Design the outer half of a right-hand mecanum wheel for a toy car. Datum: the wheel's centre, z outward along the axle.

- Eight rollers sit on a 24 mm radius, at 45 degrees to the axle, leaning like a right-hand thread. Each is 12 mm across and 21 mm long, on a 2 mm pin 26 mm long. This half holds the outer pin ends.
- The wheel's envelope is 60 mm across. A hard floor comes to 29.5 mm from the centre between rollers.
- The inner half has seats at z −3.1, on a 10.6 mm radius, in line with every other roller. Four 2.3 × 8 mm screws pass 1.4 mm of it, and 4.8 mm sockets surround the seats. Its round wall, 31.2 to 33.8 mm across, ends at z 0, and its tube round the hub, 10 mm across, at z 5.5; both meet this half there.
- The driving hub ends at z 5.5. An M3 nut clamps this half against it.
- A cap's two hooks, 3.4 mm wide, come in at 6.5 to 7.8 mm radius and catch at z 1.1 with barbs that reach 0.75 mm further out.
- One roller may carry 34 N.
- 200,000 a year.

The pin ends must be trapped without a fastener each. So every pin lies in a blind pocket that is open only toward the other half: closing the wheel locks all eight, and the part leaves a two-plate mould without slides. ABS suits it, being cheap, tough and easy to colour.

The rim is folded into a zigzag. One flank stands square to each roller and holds its pin, and the next runs along the following roller, which gives the rollers room. The teeth end inside a 29.2 mm radius, clear of the floor. Their roots are cored from behind to keep walls even. The pockets flare toward their mouths, so the pins find their way in.

The middle is a dish with a 1.5 mm floor, which the nut clamps on the hub. Four bosses, 4.6 mm across, reach to the inner half and give each screw 6.6 mm of thread. Two slots with ribs behind them catch the cap's hooks.

The model, in build123d:

```python
"""Outer flange right."""

import functools
import math
from build123d import *

WHEEL_R = 30
WALL = 1.4
DRAFT = 1
RIB_DRAFT = 0.6
PIN_DRAFT = 0.55
BLEND = WALL / 2  # of inside corners between walls
PILOT = 1.9
BOSS_D = 5
LEAD_IN = 0.3
ROLLERS, ROLLER_CIRCLE, ROLLER_ANGLE = 8, 24, 45
PIN_BORE = 2.15
ROLLER_PIN = 26
FLANGE_FACE, FLANGE_BACK, FLANGE_EDGE = 13, 5.5, 0.8
FLANGE_SHOULDER = [(23.5, FLANGE_FACE, 5), (WHEEL_R, 9)]  # the face falls away toward the teeth
TOOTH_PLAN = [(23.6, 1.6, 6), (27.3, 7.4, 4), (26.6, 12, 2.6), (20.6, 12.8, 5)]  # one tooth of the rim, round the pin of the roller on +x
TOOTH_POINT = [(18, FLANGE_BACK), (22.5, 3.8, 5), (WHEEL_R, 7.4)]  # how far the teeth reach in between the rollers
VALLEY, VALLEY_R, VALLEY_RUN, VALLEY_EDGE = (14, 6.6), 2, (1, 0.41, -0.62), 3  # the fold behind each tooth: its bottom beside the roller, and the way it runs out
NOTCH_R, NOTCH_END, NOTCH_CORNER = 6.5, 10.7, 1
DISH_R, DISH_FLOOR_R, DISH_FLOOR, DRUM_R = 17.5, 15, 7, 17
TOOTH_CORE_ANGLE, TOOTH_CORE_CIRCLE, TOOTH_CORE, TOOTH_CORE_TOP = 32.5, 19.8, (6.8, 2.8), 9.5
WHEEL_SCREWS, WHEEL_SCREW_CIRCLE, WHEEL_SCREW_SEAT = ROLLERS // 2, 10.6, 4.5  # the flanges' pockets match however the screws do
HOOK_R = 7.8
HOOK_T = 1.3
HOOK_W = 3.4
HOOK_CATCH = 1.2
THREAD_CLEAR = 3.2


def outline(points):
    """A polygon; a third number rounds its corner."""
    with BuildSketch() as sketch:
        Polygon(*[p[:2] for p in points], align=None)
        for x, y, radius in (p for p in points if len(p) == 3):
            fillet(sketch.vertices().sort_by_distance((x, y, 0))[0], radius)
    return sketch.sketch


def both(*points):
    """Each point, at +y and at -y."""
    return [(x, side * y) for x, y in points for side in (1, -1)]


def slab(x0, x1, y0, y1, radius=0, twice=False):
    """A rectangle between its edges; twice: at +y and at -y."""
    centre, size = ((x0 + x1) / 2, (y0 + y1) / 2), (abs(x1 - x0), abs(y1 - y0))
    with BuildSketch() as sketch:
        with Locations(*(both(centre) if twice else [centre])):
            RectangleRounded(*size, radius) if radius else Rectangle(*size)
    return sketch.sketch


def discs(points, d):
    with BuildSketch() as sketch:
        with Locations(*points):
            Circle(d / 2)
    return sketch.sketch


def grown(shape, by):
    if not by:
        return shape
    with BuildSketch() as sketch:
        for face in shape.faces():
            add(Face(face.outer_wire().offset_2d(by, kind=Kind.INTERSECTION)))
    return sketch.sketch


def polar(radius, degrees):
    return radius * math.cos(math.radians(degrees)), radius * math.sin(math.radians(degrees))


def pull(sketch, z0, z1, draft=DRAFT, mode=Mode.ADD):
    """Extrudes a sketch from z0 to z1, narrowing by the draft."""
    solid = extrude(sketch, abs(z1 - z0), taper=draft, mode=Mode.PRIVATE)
    add(Pos(0, 0, z0) * (solid if z1 > z0 else solid.mirror(Plane.XY)), mode=mode)


def rib(sketch, root, tip, mode=Mode.ADD):
    """A rib or boss that has the sketch's size at its tip."""
    pull(grown(sketch, abs(tip - root) * math.tan(math.radians(RIB_DRAFT))), root, tip, RIB_DRAFT, mode)


def cut(sketch, z0, z1, draft=0):
    pull(sketch, z0, z1, draft, Mode.SUBTRACT)


def pilot(points, d, mouth, floor):
    """Cored holes in which tapping screws cut their thread."""
    cut(discs(points, d), mouth, floor, PIN_DRAFT)


def turned(points, mode=Mode.ADD):
    """Revolves a half section (r, z) about z."""
    revolve(Plane.XZ * outline(points), Axis.Z, mode=mode)


def countersink(points, d, z, way):
    """Lead-ins at z for holes of diameter d that run toward +z (1) or -z (-1)."""
    cut(discs(points, d + 2 * LEAD_IN), z, z + way * (LEAD_IN + 0.1), 45)


CENTRE = [(0, 0)]


def roller_place(k, hand):
    """Roller k in its wheel, with its axis at 45 degrees to z."""
    return Rot(0, 0, k * 360 / ROLLERS) * Pos(ROLLER_CIRCLE, 0, 0) * Rot(-hand * ROLLER_ANGLE, 0, 0)


@functools.cache
def roller_room():
    """What a roller and its pin take out of a flange. It is open toward the other flange, so both draw straight."""
    seat, end = PIN_BORE / 2, ROLLER_PIN / 2 + 0.15
    with BuildPart() as pocket:
        extrude(Plane.YZ * outline([(-seat, NOTCH_END - 1), (-seat, end), (seat, end), (seat + end - NOTCH_END + 1, NOTCH_END - 1)]), 2, both=True)
        side, mouth = seat + 0.08, seat + 3  # the pocket flares toward its mouth, where the pin comes in
        flared = [(side, -3), (side, seat), (side + 2 * LEAD_IN, mouth), (side + 2 * LEAD_IN, mouth + 2)]
        pull(outline([*flared, *[(-x, y) for x, y in reversed(flared)]]), NOTCH_END - 1.5, end + 0.5, 1.5, Mode.INTERSECT)
    with BuildPart() as room:
        pull(outline([(-NOTCH_R, -NOTCH_R, NOTCH_R - 0.5), (12, -NOTCH_R), (12, NOTCH_R + 1), (-NOTCH_R, NOTCH_R + 1)]), -4, NOTCH_END, 0)
        fillet(room.edges().group_by(Axis.Z)[-1].filter_by(lambda e: e.center().Y < -3 or e.center().X < -NOTCH_R + 0.1), NOTCH_CORNER)
        add(pocket.part)
    return room.part


def tooth_cores():
    """The teeth's roots are cored from inside"""
    with BuildSketch() as sketch:
        with PolarLocations(TOOTH_CORE_CIRCLE, ROLLERS, TOOTH_CORE_ANGLE):
            SlotOverall(*TOOTH_CORE, rotation=90)
    return sketch.sketch


def rim_plan():
    return outline([(*polar(math.hypot(x, y), math.degrees(math.atan2(y, x)) + k * 360 / ROLLERS), radius) for k in range(ROLLERS) for x, y, radius in TOOTH_PLAN])


def flange_back():
    """Half section of what lies behind a flange's plate and teeth."""
    return [(0, 0), (0, FLANGE_BACK), *TOOTH_POINT, (WHEEL_R, 0)]


@functools.cache
def flange_blank():
    """The flange that both halves of a right-hand wheel share: a dish whose rim is folded into a zigzag, square to each roller and then along the next."""
    (y, z), way = VALLEY, Vector(VALLEY_RUN).normalized()
    with BuildPart() as rim:
        pull(rim_plan(), 1, FLANGE_FACE + 1, 0)
        draft(rim.faces().filter_by(lambda face: abs(face.normal_at().Z) < 0.5), Plane.XY.offset(FLANGE_BACK), DRAFT)
    with BuildPart() as valley:
        extrude(Pos(6 * way) * (Plane.YZ.offset(ROLLER_CIRCLE) * outline([(y, z, VALLEY_R), (y + 12.5, z + 8.8), (y - 8.8, z + 8.8)])), 20, dir=-way)
    with BuildPart() as flange:
        turned([(0, 0), (WHEEL_R, 0), *reversed(FLANGE_SHOULDER), (0, FLANGE_FACE)])
        with PolarLocations(0, ROLLERS):
            add(valley.part, mode=Mode.SUBTRACT)
        fillet(flange.edges(Select.NEW).filter_by(lambda edge: math.hypot(edge.center().X, edge.center().Y) < WHEEL_R - 0.01), VALLEY_EDGE)
        add(rim.part, mode=Mode.INTERSECT)
        fillet(flange.edges(Select.NEW), FLANGE_EDGE)
        turned([(0, DISH_FLOOR), (DISH_FLOOR_R, DISH_FLOOR, 1), (DISH_R, FLANGE_FACE), (DISH_R, FLANGE_FACE + 1), (0, FLANGE_FACE + 1)], Mode.SUBTRACT)
        turned(flange_back(), Mode.SUBTRACT)
        inner = DRUM_R - WALL
        turned([(DRUM_R + 0.8, FLANGE_BACK), (DRUM_R, FLANGE_BACK, BLEND), (DRUM_R - 0.1, 0), (inner, 0), (inner - 0.1, FLANGE_BACK, BLEND), (inner - 1.2, FLANGE_BACK), (inner - 1.2, FLANGE_BACK + 0.5), (DRUM_R + 0.8, FLANGE_BACK + 0.5)])
        add([roller_place(k, 1) * roller_room() for k in range(ROLLERS)], mode=Mode.SUBTRACT)
        cut(tooth_cores(), FLANGE_BACK - 2, TOOTH_CORE_TOP, DRAFT)
    return flange.part


WHEEL_SCREW_POINTS = [polar(WHEEL_SCREW_CIRCLE, (k + 0.5) * 360 / WHEEL_SCREWS) for k in range(WHEEL_SCREWS)]


def hook_plan(r0, r1, play=0):
    return slab(-HOOK_W / 2 - play, HOOK_W / 2 + play, r0, r1, twice=True)


@functools.cache
def make_outer_flange_right():
    with BuildPart() as flange:
        add(flange_blank())
        rib(discs(WHEEL_SCREW_POINTS, BOSS_D - 0.4), FLANGE_BACK, WALL - WHEEL_SCREW_SEAT)
        pilot(WHEEL_SCREW_POINTS, PILOT, WALL - WHEEL_SCREW_SEAT, FLANGE_BACK)
        pull(hook_plan(HOOK_R + 0.1, HOOK_R + 1.4, 0.1), FLANGE_BACK, HOOK_CATCH, RIB_DRAFT)  # catches and ways for the cap's hooks
        cut(hook_plan(HOOK_R - HOOK_T - 0.9, HOOK_R + 0.1, 0.1), FLANGE_BACK, DISH_FLOOR)
        cut(discs(CENTRE, THREAD_CLEAR), FLANGE_BACK, DISH_FLOOR)
        countersink(CENTRE, THREAD_CLEAR, FLANGE_BACK, 1)
    return flange.part


result = make_outer_flange_right()
```
